When a drone's arm is pushed into the body, its power plug must meet the body's plug by itself. A holder is needed for the arm's half.

1. It fits in the end of a metal spigot with a 37 mm bore. Depths count from that end.
2. The spigot's wall has a slot 3.1 mm wide and 10.5 mm deep, open at the end. A 3 mm pin of the mating part enters it, stops with its centre 5 mm in and reaches to 19 mm from the axis.
3. The plug body is 21 x 10 mm and 16 mm long, with two corners cut off for polarity. Its face must stand 2 mm out of the spigot. It sits on the spigot's axis; seen from the open end with the slot on top, its long sides lie level and the cut corners are on the right.
4. The holder takes the push and pull of mating by hand; leads leave toward the arm.
5. Make it light, for -20 to 65 °C. Yearly need: 720.

The plug's angle and depth both have to be right before the arm is home, so the holder takes both from the spigot's slot. A key 2.9 mm wide fills the slot's last 3 mm, from 7.5 to 10.5 mm deep, and bottoms at its end. The pin, which needs 6.5 mm, keeps its room.

A polarised pocket holds the plug with 0.1 mm a side for adhesive. It is 14 mm deep, which leaves the 16 mm body 2 mm proud, and ends in a 1.2 mm ledge that takes the mating push. The ledge is open in the middle for the leads.

Round the pocket, a 36.8 mm cup centres the part in the bore. Its walls are 1.2 mm, and it is hollow behind its front disc to save mass. The key stops the part only inward, so the cup is glued into the bore, with 0.1 mm a side for adhesive, and this bond takes the pull. PA12 is printed because the pocket, cup and side key then come in one piece without a mould.

The model, in OpenSCAD:

```openscad
// Arm carrier. Flush with the spigot's open end, z = 0, from which depths run toward -z; a key in the end of the spigot's slot clocks it and sets its depth.

$fn = 96;

BOND = 0.1;
PILOT_L = 40;
CABLE_BORE = 37;
KEY_SLOT_L = 10.5;
CARRIER_WALL = 1.2;
CARRIER_LEDGE = 1.2;
CARRIER_KEY = [2.9, 3, 2];  // width, length, height
PLUG_X = -42;
XT90 = [21, 10];
XT90_L = 16;
EPS = 0.01;

radius = CABLE_BORE / 2 - BOND;
depth = XT90_L + PLUG_X + PILOT_L;

// The polarised outline of an XT plug: the corners at its minus pole, toward -x, are cut off.
module plug_outline(size, grow = 0) {
    x = size[0] / 2 + grow;
    y = size[1] / 2 + grow;
    cut = size[1] / 4 + grow / 2;
    polygon([
        [x, -y], [x, y],
        [cut - x, y], [-x, y - cut],
        [-x, cut - y], [cut - x, -y]
    ]);
}

// The outside of the cage for one half of an XT90 pair.
module plug_cage(depth) {
    translate([0, 0, -depth - CARRIER_WALL])
        linear_extrude(depth + CARRIER_WALL)
            offset(r = CARRIER_WALL)
                square([for (side = XT90) side + 2 * BOND], center = true);
}

// A polarised pocket, from z = 0 down to the ledge on which the plug stops, and the opening within the ledge.
module plug_pocket(depth) {
    translate([0, 0, -depth])
        linear_extrude(depth + EPS)
            plug_outline(XT90, BOND);
    translate([0, 0, -depth - CARRIER_WALL - EPS])
        linear_extrude(depth + CARRIER_WALL + 2 * EPS)
            plug_outline(XT90, -CARRIER_LEDGE);
}

module shell() {
    difference() {
        translate([0, 0, -KEY_SLOT_L])
            cylinder(r = radius, h = KEY_SLOT_L);
        translate([0, 0, -CARRIER_WALL - KEY_SLOT_L])
            cylinder(r = radius - CARRIER_WALL, h = KEY_SLOT_L);
    }
}

module key() {
    translate([-CARRIER_KEY[0] / 2, radius - CARRIER_KEY[2] / 2, -KEY_SLOT_L])
        cube([CARRIER_KEY[0], CARRIER_KEY[2], CARRIER_KEY[1]]);
}

difference() {
    union() {
        shell();
        key();
        plug_cage(depth);
    }
    rotate([0, 0, 180])
        plug_pocket(depth);
}
```
